A pool-cleaning robot draws 13 m³/h through a slot of 150 x 22 mm in its flat underside, which runs 19 mm above the pool floor, and it needs a lip along each long side of the slot to make the water sweep the floor. Each lip is held by three 2.9 mm pan-head screws, 70 mm apart on a line 20.5 mm from the slot's centre line; it must let debris 10 mm high pass, and survive being dragged over steps and drain covers in chlorinated water. We need 60,000 a year.

The lip has to narrow the gap to the floor and yet give way to obstacles, so it is moulded in TPE, with flange and blade in one piece.

The blade ends 7 mm below the underside and leaves 12 mm free. Over 190 mm on both sides, 3.6 l/s then passes at up to 0.79 m/s; the bare 19 mm gap would give 0.50 m/s. The length overlaps the slot by 20 mm at each end.

The blade is 2.2 mm thick at its root and drafted 1.5° on each face, so it leaves the mould easily. It stands on the flange's edge next to the slot, 3.8 mm from the screw line, which leaves 1 mm beside the 5.5 mm screw heads. The flange is 2 mm thick and 10.5 mm wide, with three plain 3.2 mm holes.

The model, in build123d:

```python
"""Skirt."""

import math
from functools import cache
from build123d import *

DRAFT = 0.6
DOWN = (0, 0, -1)
ADD = Mode.ADD
CUT = Mode.SUBTRACT
BASE = (Align.CENTER, Align.CENTER, Align.MIN)
CLEAR = {2.9: 3.2, 3.5: 3.9, 4.2: 4.6}
SPLIT_Z, NOSE_R = 86.8, 67.8
FLOOR_Z = SPLIT_Z - NOSE_R
SKIRT_Z = 12
SKIRT_SCREW_XS = (-70, 0, 70)


def lean(height, draft=DRAFT):
    return height * math.tan(math.radians(draft))


def pegs(spots, way, d, length, mode=ADD, draft=DRAFT):
    """Round bosses or holes of diameter d at each spot, narrowing along way."""
    with Locations(*[Plane(spot, z_dir=way) for spot in spots]):
        if draft:
            Cone(d / 2, d / 2 - lean(length, draft), length, align=BASE, mode=mode)
        else:
            Cylinder(d / 2, length, align=BASE, mode=mode)


def outline(points, radii=0):
    """A closed polygon, with one radius or one for each corner."""
    points = [Vector(p) for p in points]
    radii = radii if isinstance(radii, (list, tuple)) else [radii] * len(points)
    arcs, ends = [], []
    for a, b, c, r in zip(points[-1:] + points[:-1], points, points[1:] + points[:1], radii):
        u, v = (a - b).normalized(), (c - b).normalized()
        half = math.acos(u.dot(v)) / 2
        ends.append((b + u * (r / math.tan(half)), b + v * (r / math.tan(half))))
        arcs.append([Edge.make_three_point_arc(ends[-1][0], b + (u + v).normalized() * (r / math.sin(half) - r), ends[-1][1])] if r else [])
    return Wire([e for k, arc in enumerate(arcs) for e in (Edge.make_line(ends[k - 1][1], ends[k][0]), *arc)])


def block(xs, ys, zs, along="z", r=0, draft=DRAFT):
    """A box with corner radius r that narrows by the draft from the first to the second value along its axis."""
    spans = dict(x=xs, y=ys, z=zs)
    start, end = spans[along] if draft >= 0 else spans[along][::-1]
    first, second = {"x": "yz", "y": "zx", "z": "xy"}[along]
    grow = lean(abs(end - start), max(-draft, 0))
    w, h = (abs(spans[k][1] - spans[k][0]) / 2 + grow for k in (first, second))
    foot = Face(outline([(-w, -h), (w, -h), (w, h), (-w, h)], r + grow if r else 0))
    solid = Solid.extrude_taper(foot, (0, 0, abs(end - start)), abs(draft)) if draft else Solid.extrude(foot, (0, 0, abs(end - start)))
    unit = lambda k: Vector(*(float(k == axis) for axis in "xyz"))
    return Plane(Vector(*(start if k == along else sum(spans[k]) / 2 for k in "xyz")), x_dir=unit(first), z_dir=unit(along) * (end - start)) * solid


@cache
def make_skirt():
    """Soft blade beside the suction slot; z = 0 is the robot's underside and y = 0 the screw line, with the slot's centre line at y = -20.5."""
    with BuildPart() as skirt:
        add(block((-95, 95), (-6, 4.5), (0, -2), draft=0))
        add(block((-95, 95), (-6, -3.8), (-2, SKIRT_Z - FLOOR_Z), draft=1.5))
        pegs([(x, 0, 0) for x in SKIRT_SCREW_XS], DOWN, CLEAR[2.9], 2, CUT, 0)
    return skirt.part


result = make_skirt()
```
